On the end of a hand prosthesis's wrist spigot, something must hold a wave spring compressed and keep an electrical socket from sliding out. Taking the spigot's end face as datum, the spigot is 24.9 mm in diameter with a 16 mm bore and has three M2.5 threads at 10.2 mm radius, 120 degrees apart; the socket fills the bore flush with the face, and a 10 mm plug enters it on the axis. The spring, 25 x 35 mm, lies round the spigot and pushes with 200 N when held 1.2 mm high, which the 49 N carried in the hand doesn't overcome, and a fixed flange stands 5.3 mm behind the face in a 42 mm bore; 60 are made a year.

Only 5.3 mm is free behind the spigot, so this is a flat disc with flush screws. At 3 mm thick it leaves 2.3 mm to the fixed flange. A countersunk M2.5 head takes 1.35 mm of that thickness, and 1.65 mm stays under it.

The outside is 35 mm, to back the spring over its full width. The disc seats hard on the spigot's end, so the spring's height comes from turned lengths and not from how far someone tightens a screw. The spring's 200 N puts about 67 N on each of the three screws.

The bore has to keep the socket in and let the plug through. At 13 mm it clears the plug by 1.5 mm, and beyond its chamfer it still overlaps the socket by about 1 mm all round. Its edges have 0.5 mm chamfers that lead the plug in.

It is 6061 turned from bar, faced to thickness, then drilled and countersunk in a jig.

The model, in OpenSCAD:

```openscad
// Wrist retainer. Screwed hard on the spigot's end, it sets the wave spring's height and keeps the coaxial socket in.
//
// x runs along the spigot's axis toward the hand. The spigot's end face lies at x = -15.2, and the disc reaches from there back to -18.2.

$fn = 96;
eps = 0.01;

clearance = 2.9;   // hole for an M2.5 screw
sunk_head = 2.24;  // ISO 10642: head over thread diameter
ring_length = 12;
bush_flange_t = 1.5;
shim_t = 0.5;
wave_high = 1.2;
retainer_d = 35;
retainer_bore = 13;
retainer_t = 3;
retainer_r = 10.2;
retainer_screw = 2.5;
spigot_end = -(ring_length + bush_flange_t + shim_t + wave_high);
rear = spigot_end - retainer_t;

// A turned solid about x through corners (x, diameter).
module spun(corners) {
    rotate([0, 90, 0])
        rotate_extrude()
            polygon([for (c = corners) [c[1] / 2, c[0]]]);
}

// Room for a countersunk screw whose head lies flush with z = 0.
module sunk_hole(size, depth) {
    head = sunk_head * size / 2;
    hole = clearance / 2;
    rotate_extrude()
        polygon([
            [0, eps], [head + eps, eps], [hole, hole - head],
            [hole, -depth - eps], [0, -depth - eps]
        ]);
}

// The rim, then the bore, whose edges lead the coaxial plug in.
retainer_profile = [
    [rear, retainer_d - 1],
    [rear + 0.5, retainer_d],
    [spigot_end, retainer_d],
    [spigot_end, retainer_bore + 1],
    [spigot_end - 0.5, retainer_bore],
    [rear + 0.5, retainer_bore],
    [rear, retainer_bore + 1]
];

difference() {
    spun(retainer_profile);
    for (a = [90, 210, 330])
        rotate([a, 0, 0])
            translate([rear, retainer_r, 0])
                rotate([0, -90, 0])
                    sunk_hole(retainer_screw, retainer_t);
}
```
